A drone propeller that turns anticlockwise, seen from above.

- Diameter is 254 mm, so that it can be swapped for stock 10 inch propellers.
- It sits on a flat seat and is centred by a 5.98 mm shank. A boss 7.8 mm across, 2.2 mm high and 6.3 mm across its flats drives it from below. The shank ends 5.5 mm above the seat.
- A 15 mm washer and an M5 lock nut press on its top, 7 mm above the seat.
- It should lift 13 N at 8,000 rpm for no more than 0.25 N m, and spends most of its life at 4,000 to 5,600 rpm.
- It meets grass and gravel, and is a consumable.
- 1,200 a year.

At 1,200 consumables a year the blade belongs in a mould. I choose PA6 with 30% glass, which is stiff for a moulding.

The pitch is about 127 mm: at 96 mm radius the blade stands at 11.9 degrees. The chord is widest, 33 mm, at 68 mm radius, and falls to 6 mm at the tip. Thickness runs from 4 mm at the root to 1 mm at the tip, because bending grows toward the hub. Both edges keep a land 0.8 mm thick, where the mould parts.

The hub is 15 mm across, so the washer covers it, and 7 mm high. Its recess is 8 mm across, 6.5 mm over the flats and 2.5 mm deep, which clears the 2.2 mm boss. The bore is moulded shut, then drilled and reamed to 6 mm H7 afterwards, since it sets the balance. A small lead-in guides it onto the shank.

CAD program (CadQuery, mm):

```python
"""Propeller CCW. z = 0 is halfway up the hub; the seat lies at z = -3.5."""

import math
import cadquery as cq

PROP_HUB_D = 15
PROP_HUB_H = 7
PROP_BORE, PROP_BORE_LEAD = 6, 0.2  # H7; the 6 mm bore and 8 mm keyed recess of stock 10 inch propellers
PROP_RECESS_D, PROP_FLATS, PROP_RECESS_H = 8, 6.5, 2.5
EDGE_LAND, CAMBER = 0.8, 0.055
BLADE = [(4, 9, 4, 0, 0), (14, 13, 3.6, 17, 1.1), (26, 21, 3, 26, 2), (40, 28, 2.6, 24, 2.2), (54, 32, 2.3, 20.5, 2.1), (68, 33, 2.1, 16.6, 2),
         (82, 32, 1.9, 13.8, 1.9), (96, 29, 1.7, 11.9, 1.8), (108, 24, 1.5, 10.6, 1.7), (117, 19, 1.3, 9.8, 1.6), (123, 13, 1.2, 9.3, 1.4),
         (127, 6, 1, 9, 1.1)]


def blade_section(radius, chord, thickness, angle, nose):
    """A cambered aerofoil with its leading edge toward +y, and a land at each edge for the mould to part on."""
    width, drop = chord * math.cos(math.radians(angle)), chord * math.sin(math.radians(angle))
    camber = CAMBER * chord if angle else 0
    upper, lower = [], []
    for u, share in ((0, 0), (0.06, 0.5), (0.18, 0.88), (0.35, 1), (0.55, 0.86), (0.78, 0.5), (1, 0)):
        y, z = width * (0.45 - u), nose - drop * u + 4 * camber * u * (1 - u)
        half = (EDGE_LAND + (thickness - EDGE_LAND) * share) / 2
        upper.append((y, z + half))
        lower.append((y, z - half))
    parameters = list(range(len(upper)))
    return (
        cq.Workplane("YZ", origin=(radius, 0, 0))
        .spline(upper, parameters=parameters)
        .lineTo(*lower[-1])
        .spline(lower[::-1], parameters=parameters)
        .close()
        .val()
    )


def blade():
    sections = [blade_section(*row) for row in BLADE]
    return cq.Workplane(obj=cq.Solid.makeLoft(sections))


def propeller_blank():
    """As moulded: the keyed recess and both lead-ins, but no bore yet."""
    one = blade()
    seat = -PROP_HUB_H / 2
    recess = (
        cq.Workplane("XY", origin=(0, 0, seat))
        .circle(PROP_RECESS_D / 2)
        .extrude(PROP_RECESS_H)
        .intersect(
            cq.Workplane("XY", origin=(0, 0, seat))
            .rect(PROP_FLATS, PROP_HUB_D)
            .extrude(PROP_RECESS_H)
        )
    )
    lead = cq.Solid.makeCone(
        PROP_BORE / 2 + PROP_BORE_LEAD, PROP_BORE / 2, PROP_BORE_LEAD, pnt=cq.Vector(0, 0, PROP_RECESS_H + seat)
    )
    reach = PROP_RECESS_D / 2 + 0.5
    return (
        cq.Workplane("XY")
        .circle(PROP_HUB_D / 2)
        .extrude(PROP_HUB_H / 2, both=True, taper=2)
        .union(one)
        .union(one.rotate((0, 0, 0), (0, 0, 1), 180))
        .cut(recess)
        .edges(cq.selectors.BoxSelector((-reach, -reach, seat - 0.1), (reach, reach, seat + 0.1), boundingbox=True))
        .chamfer(0.3)
        .cut(cq.Workplane(obj=lead))
    )


blank = propeller_blank()
bore = cq.Workplane("XY").circle(PROP_BORE / 2).extrude(PROP_HUB_H, both=True)

result = blank.cut(bore)
```
